This is the lower half of a gearbox that turns a wet mop disc under a floor robot. z runs down from the motor's face, x from the motor's shaft toward the output.

- Upper half: joint at z = 9, outline a belt round circles of radius 15 at x = 0 and 21 at x = 55.9. It has a rebate 1 wide and 1.2 deep inside its edge, and lugs at (16, ±19.6) and (70, ±19.3).
- Gear pins: 2 mm, at x = 15 and 33.9, ending at z = 14.9. Their gears reach z = 12.9.
- Output spindle at x = 55.9: bearing 6801 (12 × 21 × 5) from z = 13.5, then a lip seal 12 × 18 × 3.
- Robot floor: from z = 21.5 to 24, with ribs that rise to z = 16.5 and a hole of 26.5 round the spindle; end before z = 24.

A disc that catches on furniture loads the bearing with about 50 N sideways. Water splashes from below, grease is inside. We need 200,000 a year, two per robot.

The cover must hold a bearing in line, support two pins and keep water out. It is an ABS moulding with walls and roof of about 2 mm, drafted 1°, its outer top edge rounded by 2.5 mm. A 1 mm lip enters the other half's rebate with 0.1 mm of play; it lines up the halves and keeps dust out. Four ears take 2.2 mm screws.

Bearing and seal sit in one tower, 24.4 mm across at its tip, which reaches 1 mm into the floor's hole and ends at z = 22.5. The bearing goes in from inside, against a shoulder at 18.5; the seal from outside. Both seats are tapered for the mould but straight over their last 2.8 mm, where they grip. The bearing's press is 0.09 mm. At 50 N the grip sees 50 / (21 × 2.8) = 0.9 MPa. The press itself weighs more: it stretches the ABS by 0.09 / 20.91 = 0.43%, which at a modulus of 2300 MPa is 10 MPa at first, a quarter of its yield. ABS is enough, but only with a grease that its maker clears for ABS under strain; others can crack it. A 1 mm fillet runs round the tower's root.

The pins end in blind bores inside bosses, so no hole lets water in.

CAD program (build123d, mm):

```python
"""Mop cover."""

from functools import cache
from math import acos, atan2, cos, degrees, hypot, radians, sin, tan
from build123d import *

WALL = 2.0
DRAFT = 1.0
LEAST_DRAFT = 0.55
GRIP = 2.8
CLEAR = 3.2
SMALL_CLEAR = 2.4
BEARING_PRESS = 0.09
CORNER_R, RUN_OUT = 1.0, 0.02  # inside corners between walls
STAGE_1, STAGE_2, STAGE_3 = (0.5, 12, 48), (0.7, 12, 42), (0.8, 12, 43)
PIN_D = 2.0
FIRST_X = STAGE_1[0] * (STAGE_1[1] + STAGE_1[2]) / 2
SECOND_X = FIRST_X + STAGE_2[0] * (STAGE_2[1] + STAGE_2[2]) / 2
OUTPUT_X = SECOND_X + STAGE_3[0] * (STAGE_3[1] + STAGE_3[2]) / 2
CASE_JOINT, CASE_TOP, EAR_T = 9.0, 15.5, 2.5
GEAR_HIGH = 12.6
PIN_Z = 0.9
TRAIN_HULL = [(0, 0, 15.0), (OUTPUT_X, 0, 21.0)]
TRAIN_EARS = [(16, 19.6), (16, -19.6), (70, 19.3), (70, -19.3)]
TRAIN_PINS = [(FIRST_X, 0), (SECOND_X, 0)]


def polar(r, angle, about=(0, 0)):
    return about[0] + r * cos(radians(angle)), about[1] + r * sin(radians(angle))


def rise(angle):
    return tan(radians(angle))


def upward(face):
    return face if face.normal_at().Z > 0 else Face(Wire([edge.reversed() for edge in face.outer_wire().order_edges()][::-1]))


def polygon(points, r=0.0):
    with BuildSketch() as sketch:
        turn = sum(a[0] * b[1] - a[1] * b[0] for a, b in zip(points, [*points[1:], points[0]]))
        Polygon(*(points if turn > 0 else points[::-1]), align=None)
        if r:
            fillet(sketch.vertices(), r)
    return sketch.face()


def hull(circles, grow=0.0):
    """The belt line round circles (x, y, r), which are listed anticlockwise."""
    circles = [(x, y, r + grow) for x, y, r in circles]
    pairs = list(zip(circles, circles[1:] + circles[:1]))
    normals = [degrees(atan2(b[1] - a[1], b[0] - a[0]) - acos((a[2] - b[2]) / hypot(b[0] - a[0], b[1] - a[1]))) for a, b in pairs]
    edges = []
    for k, (a, b) in enumerate(pairs):
        start, sweep = normals[k - 1], (normals[k] - normals[k - 1]) % 360
        edges.append(Edge.make_three_point_arc(*(polar(a[2], start + f * sweep, a) for f in (0, 0.5, 1))))
        edges.append(Edge.make_line(polar(a[2], normals[k], a), polar(b[2], normals[k], b)))
    return Face(Wire(edges))


def slot(a, b, width):
    return hull([(*a, width / 2), (*b, width / 2)])


def prism(face, z0, z1, draft=DRAFT):
    """The outline at z0, drawn to z1 and narrowing by the draft."""
    way = Vector(0, 0, abs(z1 - z0))
    solid = Solid.extrude_taper(upward(face), way, draft) if draft else Solid.extrude(face, way)
    return Pos(0, 0, z0) * (solid if z1 > z0 else solid.mirror(Plane.XY))


def cone(d0, d1, z0, z1, at=(0, 0)):
    foot = Plane((*at, z0), x_dir=(1, 0, 0), z_dir=(0, 0, 1 if z1 > z0 else -1))
    return Solid.make_cylinder(d0 / 2, abs(z1 - z0), foot) if d0 == d1 else Solid.make_cone(d0 / 2, d1 / 2, abs(z1 - z0), foot)


def post(d, z0, z1, at=(0, 0), draft=DRAFT):
    """A drafted post from its root z0 to its tip z1, where it measures d."""
    return cone(d + 2 * abs(z1 - z0) * rise(draft), d, z0, z1, at)


def block(x, y, z):
    return Solid.make_box(abs(x[1] - x[0]), abs(y[1] - y[0]), abs(z[1] - z[0]), Plane((min(x), min(y), min(z))))


def spun(section, start=0.0, sweep=360.0):
    """A section of (r, z), turned about z."""
    face = section if isinstance(section, Face) else polygon(section)
    return Rot(0, 0, start) * Solid.revolve(Plane.XZ * face, sweep, Axis.Z)


def rounded(body, way, r=CORNER_R):
    """The body, with the edges round its top (1) or its bottom (-1) rounded."""
    return body.fillet(r, body.faces().sort_by(Axis.Z)[-1 if way > 0 else 0].edges())


def footed(body, floor, r=CORNER_R):
    """What stands out of a floor, with a fillet all round its root."""
    both = floor.fuse(body)
    return both.fillet(r, new_edges(floor, body, combined=both)).cut(floor)


def level(z, way):
    """The floor of what stands on (1) or hangs from (-1) this level; its fillets run out just inside the wall."""
    return block((-200, 200), (-200, 200), (z - way * RUN_OUT, z - way * 30))


def pad(face, z0, z1, draft=DRAFT):
    add(prism(face, z0, z1, draft))


def bosses(points, d, z0, z1, draft=DRAFT):
    add([post(d, z0, z1, at, draft) for at in points])


def holes(points, d, z0, z1, draft=0.0):
    add([post(d, z0, z1, at, draft) for at in points], mode=Mode.SUBTRACT)


def cut(*tools):
    add(list(tools), mode=Mode.SUBTRACT)


def lead_ins(points, d, z, way, size=0.3):
    """Chamfers at the mouths of holes that run from z the given way."""
    cut(*(cone(d + 2 * size, d - size, z, z + way * 1.5 * size, at) for at in points))


def bores(points, d, mouth, floor):
    """Straight bores, each with its lead-in."""
    holes(points, d, mouth, floor)
    lead_ins(points, d, mouth, 1 if floor > mouth else -1)


def seats(points, d, mouth, floor, draft=LEAST_DRAFT, lead=0.3):
    """Seats for what is pressed in: a lead-in, a drafted length, and a straight grip at the floor."""
    way, open_for = 1 if floor > mouth else -1, abs(floor - mouth) - GRIP
    wide = d / 2 + (open_for - lead) * rise(draft)
    seat = spun([(0, mouth), (wide + lead, mouth), (wide, mouth + way * lead), (d / 2, mouth + way * open_for), (d / 2, floor), (0, floor)])
    cut(*(Pos(*at) * seat for at in points))


SPINDLE_Z = (-4.5, 22.5)


def ear(at, circles, width):
    """A lug from a screw to the nearest wall."""
    middle = min(((a[0] + (b[0] - a[0]) * k / 8, a[1] + (b[1] - a[1]) * k / 8) for a, b in zip(circles, circles[1:]) for k in range(9)), key=lambda p: hypot(p[0] - at[0], p[1] - at[1]))
    return slot(at, middle, width)


def outline(circles, grow=0.0):
    """The belt line round a case; a middle circle of a straight train counts on both flanks."""
    straight = len(circles) == 3 and not any(y for _, y, _ in circles)
    return hull([*circles, circles[1]] if straight else circles, grow)


def gear_cover(circles, ears, pins, through=False):
    """The half away from the motor, with the lip that keeps the dust out."""
    with BuildPart() as cup:
        pad(outline(circles), CASE_JOINT, CASE_TOP)
        fillet(cup.faces().sort_by(Axis.Z)[-1].edges(), 2.5)
    add(cup.part)
    add([prism(ear(at, circles, 6.4 if through else 5.4), CASE_JOINT, CASE_JOINT + EAR_T) for at in ears])
    pad(outline(circles, -1.1), CASE_JOINT, CASE_JOINT - 1, 0)
    cut(rounded(prism(outline(circles, -WALL - 0.05), CASE_JOINT - 1, CASE_TOP - WALL), 1))
    holes(ears, CLEAR if through else SMALL_CLEAR, CASE_JOINT, CASE_JOINT + EAR_T)
    bosses(pins, 4.6, CASE_TOP - WALL, GEAR_HIGH + 0.5, 0)
    bosses(pins, 4.6, CASE_TOP, CASE_TOP + 0.5, 0)
    bores(pins, PIN_D + 0.05, GEAR_HIGH + 0.5, PIN_Z + 14.1)


OUTPUT = [(OUTPUT_X, 0)]


@cache
def make_mop_cover():
    with BuildPart() as part:
        gear_cover(TRAIN_HULL, TRAIN_EARS, TRAIN_PINS)
        add(footed(post(24.4, CASE_TOP - 1, SPINDLE_Z[1], OUTPUT[0]), level(CASE_TOP, 1)))
        seats(OUTPUT, 21 - BEARING_PRESS, CASE_TOP - WALL, 18.5, 2)  # bearing 6801
        seats(OUTPUT, 18, SPINDLE_Z[1], 18.5, 2)  # lip seal 12 x 18 x 3
    return part.part


result = make_mop_cover()
```
